A welding robot keeps its position count alive with a lithium cell, which is changed through a window in a 4 mm steel plate at the back of the machine. I need the lid for that window. Measured from the window's centre, the opening is 58 mm long and 24 mm high, with 4 mm corners. The plate round it can be tapped.

A connector's locking lever comes within 40 mm of the centre at one end. Above and below, nothing stands on the plate for 28 mm, but four M3 threads come through it, 30 mm to either side of the centre and 18 mm above and below; screws fill them from inside and end under the plate's face. The lid carries no load, but must keep grinding dust and spatter out, and a fitter opens it every few years with a hex key. 400 a year.

A flat lid on a soft gasket is enough. It is laser-cut from mild steel, which shrugs off spatter, then tumbled and painted.

At 77 × 33 mm it overlaps the window by 9.5 mm at the ends and 4.5 mm along the sides. The ends are wider because the screws sit there, 34 mm either side of the centre and 5 mm outside the opening. The lid ends 38.5 mm from the centre, short of the lever.

Two M3 screws in 3.4 mm holes make it quick to open. With only two, the lid itself must press the gasket along a 68 mm span. That is why it is 3 mm thick: bending stiffness goes with the cube of thickness, so it is 27 times as stiff as 1 mm sheet.

CAD program (CadQuery, mm):

```python
"""Battery cover."""

import cadquery as cq

CLEAR = {3: 3.4, 4: 4.5, 5: 5.5, 6: 6.6, 8: 9.0, 10: 11.0, 12: 13.5, 16: 18.0}
CELL_COVER = (77, 33)
CELL_COVER_RADIUS = 4
CELL_COVER_THICKNESS = 3
CELL_COVER_SPOTS = [(-34, 0), (34, 0)]

result = (
    cq.Workplane("XY")
    .rect(*CELL_COVER)
    .extrude(CELL_COVER_THICKNESS)
    .edges("|Z")
    .fillet(CELL_COVER_RADIUS)
    .cut(
        cq.Workplane("XY")
        .pushPoints(CELL_COVER_SPOTS)
        .circle(CLEAR[3] / 2)
        .extrude(CELL_COVER_THICKNESS)
    )
)
```
